- Where: a cable harness climbs a channel in a robot's lower arm. At each end of the channel something must hold it fast, because the loops beyond flex with every movement.
- Harness: a round bundle of 37 mm. Its middle lies 7.5 mm above the arm's seat, the rest in the channel.
- Arm: a flat seat, 133.5 mm across the harness and 53.5 mm along it, with two M6 threads 108 mm apart, one on either side. The channel, 70 mm wide, runs through the middle of the seat.
- The harness must not slide lengthwise.
- Fitters open it with the harness in place.
- Coolant mist; visible from outside.
- Two per robot, 3,000 a year.

A strap over the bundle can be lifted off without threading any cable, so I make a hat-shaped bracket from 3.04 mm S235 sheet, laser-cut, bent four times and powder-coated.

Inside it is 58 mm wide and 26 mm high. The bundle's top lies 7.5 + 18.5 = 26 mm above the seat, so it just touches the strap's underside. A strap alone would let it slide. Two slots of 4 × 12 mm, 28 mm apart, therefore take a cable tie that pulls the bundle up against the strap.

The strap is 50 mm long along the harness, which keeps it within the seat. Each foot has a 7 mm hole for its M6 screw and ends 10 mm past it, so the whole is 128 mm across. The bends have a 3.5 mm inner radius, and the feet's outer corners are rounded. The harness flexes against the strap's two ends, where square laser-cut edges would chafe it, and the tie is pulled tight over the edges of its slots. The outline and both slots are therefore rounded to 1 mm, on both faces, before the strap is coated.

The model, in FreeCAD:

```python
"""Arm clamp."""

import FreeCAD as App
import Part
from FreeCAD import Vector
from math import cos, radians, sin

SHEET, BEND_R = 3.04, 3.5
BEND = SHEET + BEND_R  # outer radius of a bend
SADDLE_BOLTS = [(-54, 0), (54, 0)]
GAP, WIDE = 58, 50
CLAMP_H = 26
CLAMP_TIE_Y = 15
EDGE_R = 1  # on the cut edges, which would chafe the harness and its tie


def line(x0, z0, x1, z1):
    return Part.LineSegment(Vector(x0, -WIDE / 2, z0), Vector(x1, -WIDE / 2, z1)).toShape()


def bend(x, z, r, start, end):
    """An arc about (x, z) of the side view, between two angles."""
    points = [Vector(x + r * cos(radians(a)), -WIDE / 2, z + r * sin(radians(a))) for a in (start, (start + end) / 2, end)]
    return Part.Arc(*points).toShape()


def tie_slots(x=0, y=0):
    slots = []
    for side in (-14, 14):
        slot = Part.makeBox(4, 12, SHEET + 2, Vector(x + side - 2, y - 6, -1))
        slots.append(slot.makeFillet(1, [e for e in slot.Edges if e.BoundBox.ZLength > 1]))
    return slots


def saddle(gap, high, wide, tie_y=0):
    """A strap over the harness, gap wide and high inside; its origin is under the middle of its top."""
    half = gap / 2 - BEND_R
    inside, outside = gap / 2, gap / 2 + SHEET  # faces of the leg
    foot = gap / 2 + BEND  # where the foot's flat begins
    end = SADDLE_BOLTS[1][0] + 10
    low = BEND - high  # centre of the lower bend

    profile = Part.Wire([
        line(0, 0, half, 0),
        bend(half, -BEND_R, BEND_R, 90, 0),
        line(inside, -BEND_R, inside, low),
        bend(foot, low, BEND, 180, 270),
        line(foot, -high, end, -high),
        line(end, -high, end, SHEET - high),
        line(end, SHEET - high, foot, SHEET - high),
        bend(foot, low, BEND_R, 270, 180),
        line(outside, low, outside, -BEND_R),
        bend(half, -BEND_R, BEND, 0, 90),
        line(half, SHEET, 0, SHEET),
        line(0, SHEET, 0, 0),
    ])
    side = Part.Face(profile).extrude(Vector(0, wide, 0))
    strap = side.fuse(side.mirror(Vector(0, 0, 0), Vector(1, 0, 0))).removeSplitter()

    # corners of the feet
    corners = [e for e in strap.Edges
               if abs(e.CenterOfMass.x) > end - 0.01 and abs(e.CenterOfMass.y) > wide / 2 - 0.01]
    strap = strap.makeFillet(5, corners)

    bolts = [Part.makeCylinder(7 / 2, SHEET + 2, Vector(x, y, -high - 1)) for x, y in SADDLE_BOLTS]
    return strap.cut(bolts + tie_slots(0, tie_y))


piece = saddle(GAP, CLAMP_H, WIDE, CLAMP_TIE_Y)

for z in (0, SHEET):  # the strap's ends and slots; from the ends, the rounding runs on round the whole outline
    edges = [e for e in piece.Edges if abs(e.CenterOfMass.z - z) < 0.01 and abs(e.CenterOfMass.x) < 20]
    piece = piece.makeFillet(EDGE_R, edges)

result = piece
Part.show(result)
```
